Three identical cross rails carry the floor of a benchtop machine's welded frame; 600 are needed a year. Each fills a gap of 509.2 mm between upright or lengthwise members of 25.4 mm square section, is welded to them at both ends, and must lie flush with the lengthwise ones above and below. The floor and all that stands on it weigh about 400 N, and one rail should bear this alone at mid-span. The floor is held from above by M5 screws in blind rivet nuts, which need 7 mm holes at the rail's middle and 243 mm to either side, 3.3 mm off its centre line toward one side. The frame is powder coated and stands indoors.

Flush joints call for the neighbours' own section, so the rail is 25.4 mm square S235 tube with a 2 mm wall, sawn square to 509.2 mm.

With 400 N at mid-span the moment is 400 × 509.2 / 4 = 51 N m. The weakest section is there too, where a rivet nut's hole opens the top wall and leaves about 1,030 mm³ of section modulus. That gives some 50 MPa, against a yield of 235.

The three 7 mm holes go through the top wall only. One side wall has a 4 mm vent. It is on the side toward which the holes are offset, so a front or rear rail turned with its holes inward also hides its vent. One drilled pattern therefore serves all three places.

The model, in build123d:

```python
"""Bottom rail."""

from build123d import *

DOWN = (Align.CENTER, Align.CENTER, Align.MAX)
RIGHT = (1, 0, 0)
REAR = (0, 1, 0)
ABOVE = (0, 0, 1)
WIDTH = 560
TUBE, TUBE_R = 25.4, 3
TUBE_WALL, TUBE_VENT = 2, 4
OPEN_W = WIDTH - 2 * TUBE
RIVET_HOLE = 7
RIVET_INSET = 3.3
FLOOR_SCREWS = (-243, 0, 243)


def on(at, way, x_way=None):
    """A place whose z points along way; on upright faces its y points up."""
    way = Vector(way)
    return Plane(at, x_dir=x_way or (Vector(ABOVE).cross(way) if abs(way.Z) < 1 else RIGHT), z_dir=way).location


def drill(places, d, depth):
    """Holes that go down each place's z."""
    with Locations(*places):
        Cylinder(d / 2, depth, align=DOWN, mode=Mode.SUBTRACT)


long = OPEN_W
mitred = False
rivets = FLOOR_SCREWS

with BuildPart() as tube:
    with BuildSketch(Plane.YZ):
        RectangleRounded(TUBE, TUBE, TUBE_R)
        RectangleRounded(TUBE - 2 * TUBE_WALL, TUBE - 2 * TUBE_WALL, TUBE_R - TUBE_WALL, mode=Mode.SUBTRACT)
    extrude(amount=long / 2, both=True)
    if mitred:
        with BuildSketch():
            Trapezoid(long, TUBE, 45)
        extrude(amount=TUBE, both=True, mode=Mode.INTERSECT)
    drill([on((0, TUBE / 2, 0), REAR)], TUBE_VENT, TUBE / 2)
    if rivets:
        drill([(x, RIVET_INSET, TUBE / 2) for x in rivets], RIVET_HOLE, TUBE / 2)

result = tube.part
```
